Job: tie two upright guide sleeves together on a wheel set's carrier, as one long wall of a closed tower around the lifting cylinder.

The carrier's flat top is the height datum. The sleeves are 130 mm in outside diameter, stand 330 high, and have their centres 310 apart along the direction of travel. Your wall lies against their outer sides. An equal wall stands opposite, and two others close the ends.

The motors' peak pushes the set with 49 kN along the direction of travel, at the floor, 680 mm below the carrier's top. Each sleeve has two guide bushes, with their middles 35 and 285 mm above that top. By this lever the upper bushes push the sleeves with 49 × 715 / 250 = 140 kN in all; the two long walls share it. Steering can instead twist the tower with 18.6 kN m. The tower's walls enclose about 400 × 450 mm.

When the deck is down, a sensor lead crosses above the wall, its underside about 315 above the carrier. Splash water must not collect inside. Ninety-six walls a year.

This wall works in shear, so a flat plate does the job. It is laser-cut S355, 10 mm thick, and welds to the carrier and sleeves.

The plate is 310 mm wide, from the middle of one sleeve to the middle of the other. Its flat face therefore touches each sleeve along its outermost line, and needs no bends or shaped edges.

At 270 mm high it ties most of the sleeves' 330 mm and stays 45 mm below the sensor lead at the lowest deck position.

Stress is low. Half of the upper bushes' 140 kN over the 290 × 10 mm left beside the drain is 24 MPa. The twist gives 18.6 kN m / (2 × 0.4 × 0.45 m) = 52 N/mm, or about 5 MPa.

A notch 20 mm wide and 10 high in the middle of the lower edge lets water out at the carrier's surface.

The model, in build123d:

```python
"""Tower side, drawn lying flat: y is up from the carrier's top, z outward from the face that touches the sleeves."""

from build123d import *

GUIDE_Y = 155
TOWER_H, TOWER_T = 270, 10  # four walls tie the sleeves into a closed tower round the cylinder
CUT = Mode.SUBTRACT


def span(x0, x1, y0, y1, radius=0, mode=Mode.ADD):
    with Locations(((x0 + x1) / 2, (y0 + y1) / 2)):
        if radius:
            RectangleRounded(abs(x1 - x0), abs(y1 - y0), radius, mode=mode)
        else:
            Rectangle(abs(x1 - x0), abs(y1 - y0), mode=mode)


width = 2 * GUIDE_Y

with BuildPart() as wall:
    with BuildSketch():
        span(-width / 2, width / 2, 0, TOWER_H)
        Rectangle(2 * TOWER_T, 2 * TOWER_T, mode=CUT)  # drain
    extrude(amount=TOWER_T)

result = wall.part
```
